This piece roofs the battery room of a sealed underwater vehicle, and the battery rack, 980 by 1864 mm in plan, is lowered through it. Measured from the centre of the rack's opening, the hull's side walls have their inner faces 635 mm to left and right. The bow wall's outer face is 1100 mm ahead and the rear wall's outer face 1110 mm behind; both walls end under this piece. Two ribs, 450 mm behind the centre, reach inward from the sides to 505 mm and also end under it. A hatch frame, 1140 by 2080 mm outside and 1000 by 1940 mm inside with 30 mm inner corners, is welded on top. Sea water presses with 48 kPa on the piece and on the hatch's lid. Three are needed a year.

The deck has to carry the lid's load to the hull's sides and keep water out, so it is one flat plate welded all round. It is 1270 by 2210 mm: it fits between the side walls and lies on the two end walls, flush with their outer faces.

The opening repeats the frame's, 1000 by 1940 mm with 30 mm corners. That leaves the rack 10 mm on each side.

A strip 135 mm wide remains along each side. The lid brings 0.048 × 500 = 24 N per mm to its edge, and the strip's own pressure adds a little: about 3700 N mm per mm at the wall. In 20 mm plate that is 6 × 3700 / 20² = 55 MPa, well within S355. The plate is cut to outline and needs no machining, because the frame on top is faced after welding.

The model, in CadQuery:

```python
"""Fore deck. The bow is toward -y and z is up; the opening's centre is at x = 0, y = -1930, and the deck's top at z = 2260."""

import cadquery as cq

HULL_X, HULL_T = 660, 25
HULL_IN = HULL_X - HULL_T
DECK_Z = 2260
WALL_T = 20
BOW_Y = -3030
BAY = (-840, -150, 1740)  # the first is the y of the rear wall's inner face; the others are not used here
HATCHES = {"battery": (-500, 500, -2900, -960), "machinery": (-500, 500, -60, 780), "belly": (-450, 450, -420, -40), "tail": (-350, 350, 1260, 2040)}
HATCH_R = 30


def panel(u0, u1, v0, v1, z0, z1):
    """A flat plate between two corners and two heights."""
    return (
        cq.Workplane("XY", origin=((u0 + u1) / 2, (v0 + v1) / 2, z0))
        .rect(u1 - u0, v1 - v0)
        .extrude(z1 - z0)
    )


y0 = BOW_Y
y1 = BAY[0] + WALL_T
hatch = "battery"

roof = panel(-HULL_IN, HULL_IN, y0, y1, DECK_Z - WALL_T, DECK_Z)
opening = panel(*HATCHES[hatch], DECK_Z - 2 * WALL_T, DECK_Z + WALL_T).edges("|Z").fillet(HATCH_R)

result = roof.cut(opening)
```
